In a robot mower, a turning vertical screw sets the cutting height. This nut climbs it and raises the deck's linkage by a cross rod. Datum: the screw's axis and the nut's foot.

- Screw: 18 mm outside, 14 mm root, three starts, lead 24 mm. Grooves are 1.6 mm wide at the root, with 45° flanks. Parts of its thread are cut away by two flats.
- Cross rod: 6 mm diameter, 21.5 mm behind the axis, 10 mm above the foot. It moves up to 1.1 mm aft over the travel. It must be free to lift off when the deck meets a mound.
- Two chassis ribs, 37 to 51 mm behind the axis, have inner faces about 25.3 mm apart and can stop the nut from turning.
- Travel is 20 mm, in a space 42 mm high.
- Load from the rod: 22 N, or 120 N in a jolt.
- Wet clippings; no grease.
- Quantity: 50,000 a year.

The rod must lie loose, so the nut only supports it from below. Two prongs run aft, with tops 7 mm over the foot, where the rod rests. They reach 45 mm back, between the chassis ribs, with about 0.35 mm a side; the same prongs thus keep the nut from turning.

In a jolt each prong takes 60 N about 17 mm from the nut's wall. Its section, about 3.4 x 7 mm, has a modulus of 28 mm³, so the stress is 37 MPa. PA6-GF30 bears that even when damp.

The body is 20 mm high with a wall of about 2.4 mm. Its bore is 18.4 mm at the waist and opens toward both ends.

Each groove gets one tooth that spans 100° of the turn. Three teeth cover 300°, so none lies above another. Two plain cores can meet along their crests and draw straight out, with no unscrewing in the mould. The teeth have 0.4 mm of play in the grooves.

The model, in CadQuery:

```python
"""Lifter. The nut on the height screw, with a tooth in each groove.

z is the screw's axis, and the nut's foot lies at z = 122, its height over the ground at mid travel.
x is the mower's left, y runs aft.
"""

import math
import cadquery as cq

WALL = 3
DRAFT = 1
PIN_DRAFT = 0.6
LINK_ZS = (104, 132)
PIN_D = 6
SCREW_D, SCREW_ROOT_D, LIFTER_Z, LIFTER_HEIGHT = 18, 14, 122, 20
LEAD = 24
STARTS = 3
THREAD_FOOT = 1.6
TOOTH_ANGLE = 100
LIFTER_WALL = 2.6
THREAD_Z = LIFTER_Z + (LIFTER_HEIGHT - LEAD) / 2  # where one groove passes the screw's left side


def tan(degrees):
    return math.tan(math.radians(degrees))


def groove_tooth(inner, outer, play):
    """A tooth that runs in the screw's groove with play, between two radii, centred on the -x side."""
    start = 180 - TOOTH_ANGLE / 2
    z = THREAD_Z + LEAD * start / 360
    root_width, tip_width = (THREAD_FOOT + 2 * radius - SCREW_ROOT_D - play for radius in (inner, outer))
    path = cq.Wire.makeHelix(LEAD, LEAD * TOOTH_ANGLE / 360, SCREW_ROOT_D / 2, center=cq.Vector(0, 0, z))
    return (
        cq.Workplane("XZ")
        .polyline([
            (inner, z - root_width / 2),
            (outer, z - tip_width / 2),
            (outer, z + tip_width / 2),
            (inner, z + root_width / 2),
        ])
        .close()
        .sweep(path, isFrenet=True)
        .rotate((0, 0, 0), (0, 0, 1), start)
    )


inner, top, waist = SCREW_D / 2 + 0.2, LIFTER_Z + LIFTER_HEIGHT, LIFTER_Z + LIFTER_HEIGHT / 2

lifter = (
    cq.Workplane("XY", origin=(0, 0, LIFTER_Z))
    .circle(inner + LIFTER_WALL)
    .extrude(LIFTER_HEIGHT, taper=PIN_DRAFT)
)

# two prongs on which the middle rod of the links lies loose, so that the deck can float
prong = (
    cq.Workplane("XY", origin=(inner - 0.4, 2, LIFTER_Z))
    .rect(WALL + 0.5, 43, centered=False)
    .extrude(LINK_ZS[1] - PIN_D / 2 - LIFTER_Z, taper=DRAFT)
)
lifter = lifter.union(prong).union(prong.mirror("YZ"))

# the bore widens from the waist toward both ends
mouth = inner + (top + 1 - waist) * tan(PIN_DRAFT)
bore = (
    cq.Workplane("XZ")
    .polyline([(0, LIFTER_Z - 1), (mouth, LIFTER_Z - 1), (inner, waist), (mouth, top + 1), (0, top + 1)])
    .close()
    .revolve(360, (0, 0, 0), (0, 1, 0))
)
lifter = lifter.cut(bore)

tooth = groove_tooth(SCREW_ROOT_D / 2 + 0.25, inner + 0.5, 0.4)
for k in range(STARTS):
    lifter = lifter.union(tooth.rotate((0, 0, 0), (0, 0, 1), 360 * k / STARTS))

result = lifter
```
